A hand lever shuts a clamp through a toggle. This pin is the toggle's middle joint, between the lever's crank and two links.

- Crank: 9 mm thick, with an 8.1 mm hole.
- Links: one on each side, 3.04 mm thick, with 8.1 mm holes in eyes 16 mm across. Their inner faces are 9.6 mm apart.
- Motion: the joint turns through about 145°, a few dozen times a day, greased.
- Load: 170 N at rest, up to 1.8 kN when the release mechanism pushes against a loaded clamp.
- Room: the joint swings through a slot 24 mm wide, centred on the crank. Nothing may stand out further.
- It must come apart with hand tools, and must not work loose when a spring throws the toggle open.

Make 50 a year.

The links' outer faces are 15.7 mm apart and the slot allows 24, so there is little room for a head and a fastener. A turned pin with a thin head and an E-clip fits: 2 mm of head, 16.1 mm of grip, then a groove 0.8 mm wide for a size 6 clip and 2 mm of end. That is 20.9 mm in all, with about 1 mm left to the slot on the clip's side. The grip leaves 0.4 mm of play, so the joint turns freely.

The shank is 7.96 mm, a running fit in the 8.1 mm holes. At 1.8 kN it bends by 900 N × (6.3 − 2.25) mm = 3.6 N m, or 74 MPa, and the two shear faces see 18 MPa. Quenched and tempered 42CrMo4 has ample reserve for this, and its hardness resists wear in the holes. The head, 11 mm wide, stays within the links' eyes. The pin is blackened.

The part in build123d (millimetres):

```python
"""Knee pin."""

import math
from collections import namedtuple
from build123d import *

THIN = 3.04
LEAD_IN = 0.5
GROUND_T = 9  # the crank, ground down from 9.53 mm plate


def sin(a):
    return math.sin(math.radians(a))


def tan(a):
    return math.tan(math.radians(a))


def outline(corners):
    """A face from corners (x, y) or (x, y, radius)."""
    points, ends, edges = [Vector(*c[:2]) for c in corners], [], []
    for k, (p, c) in enumerate(zip(points, corners)):
        a, b = (points[k - 1] - p).normalized(), (points[(k + 1) % len(points)] - p).normalized()
        r, half = c[2] if len(c) > 2 else 0, a.get_angle(b) / 2
        ends.append((p + a * (r / tan(half)), p + (a + b).normalized() * (r / sin(half) - r), p + b * (r / tan(half))) if r else (p, None, p))
    for (first, middle, last), following in zip(ends, ends[1:] + ends[:1]):
        if middle is not None:
            edges.append(Edge.make_three_point_arc(first, middle, last))
        if (following[0] - last).length > 1e-6:
            edges.append(Edge.make_line(last, following[0]))
    face = Face(Wire(edges))
    return face if face.normal_at().Z > 0 else -face


def turned(profile, axis=Axis.Z):
    """Revolves corners (radius, length along the axis)."""
    revolve((Plane.XZ if axis == Axis.Z else Plane.ZX) * outline(profile), axis)


LINK_Y = GROUND_T / 2 + 0.3
ClipPin = namedtuple("ClipPin", "d head grip groove width")
KNEE_PIN = ClipPin(8, 11, 2 * (LINK_Y + THIN) + 0.4, 6, 0.8)  # DIN 6799 size 6


def pin_profile(pin):
    r, head, end = pin.d / 2 - 0.02, pin.head / 2, pin.grip + pin.width + 2
    return [(head - 0.4, -2), (head, -1.6), (head, 0), (r, 0), (r, end - LEAD_IN), (r - LEAD_IN, end)]


pin = KNEE_PIN

profile = pin_profile(pin)
with BuildPart() as part:
    turned([(0, profile[0][1]), *profile, (0, profile[-1][1])])
    with BuildSketch(Plane.XY.offset(pin.grip)):
        Circle(pin.d)
        Circle(pin.groove / 2, mode=Mode.SUBTRACT)
    extrude(amount=pin.width, mode=Mode.SUBTRACT)

result = part.part
```
